Every joint of our robot arm has two places where wires pass the edge of a brake plate and a circuit board. Just below the plate spins a brake star, and the wires must never touch it. They also twist as the joint turns, so they need a firm point to be tied to, 15 mm above the board.

Zero is the plate's underside. The plate is 3 mm thick; the board lies from 11 to 12.6. Both have a slot, 2.8 mm wide and 20.8 long with round ends, which opens outward into a 14 mm notch for the wires. The star turns between 1 and 3 mm below the plate, 1 mm inside the slot in the smallest joint. The lowest lid leaves 24 mm above the board.

One part should serve all joints: 48,000 a year. It goes in before the board, and there is no room for screws.

48,000 a year justifies a mould, and a flat part keeps that mould simple: one pocket under a plain plate. So the guard is a 2.5 mm strip of PA6, and its outline does all the work.

It is 18 mm wide, which covers the 14 mm notch. Its foot reaches 5 mm below the plate, past the star's lowest face at 3.

Shoulders hold it. Between plate and board it widens to 24 mm, more than the slots' 20.8, so it can't pass either way. The shoulders are 7.85 high in an 8 mm gap; the board locks them in with 0.15 of play.

Above the board an 8 mm neck takes the cable tie, centred 15 mm up, and a 14 mm head keeps the tie from slipping off. The top ends 18.5 mm above the board, well under the lid. The corners of the foot and the neck have 1 mm radii to spare the wires.

The part in CadQuery (millimetres):

```python
"""Wire guard. Stands in the slots of brake plate and board, caught between them by its shoulders; y = 0 under the plate.
Its foot keeps the wires off the brake star, and they are tied to its neck."""

import math

import cadquery as cq

PLATE_T = 3
PILLAR_H = 8
BOARD_T = 1.6
GUARD_T, GUARD_W, GUARD_DROP, GUARD_TIE, GUARD_PLAY = 2.5, 18, 5, 15, 0.15  # wire guard: below the brake plate; its tie above the board

w, board = GUARD_W / 2, PLATE_T + PILLAR_H
neck, r = board + BOARD_T + GUARD_TIE, 1
side = [(w, -GUARD_DROP), (w, PLATE_T), (w + 3, PLATE_T), (w + 3, board - GUARD_PLAY), (w, board - GUARD_PLAY), (w, neck - 2),
        (w - 5, neck - 2), (w - 5, neck + 2), (w - 2, neck + 2), (w - 2, neck + 3.5)]
rounded = [(w, -GUARD_DROP), (w, neck - 2), (w - 5, neck - 2), (w - 5, neck + 2), (w - 2, neck + 3.5)]

guard = (
    cq.Workplane("XY")
    .polyline(side + [(-x, y) for x, y in reversed(side)])
    .close()
    .extrude(GUARD_T)
    .edges("|Z")
    .filter(lambda e: any(math.dist((abs(e.Center().x), e.Center().y), p) < 0.01 for p in rounded))
    .fillet(r)
)

result = guard
```
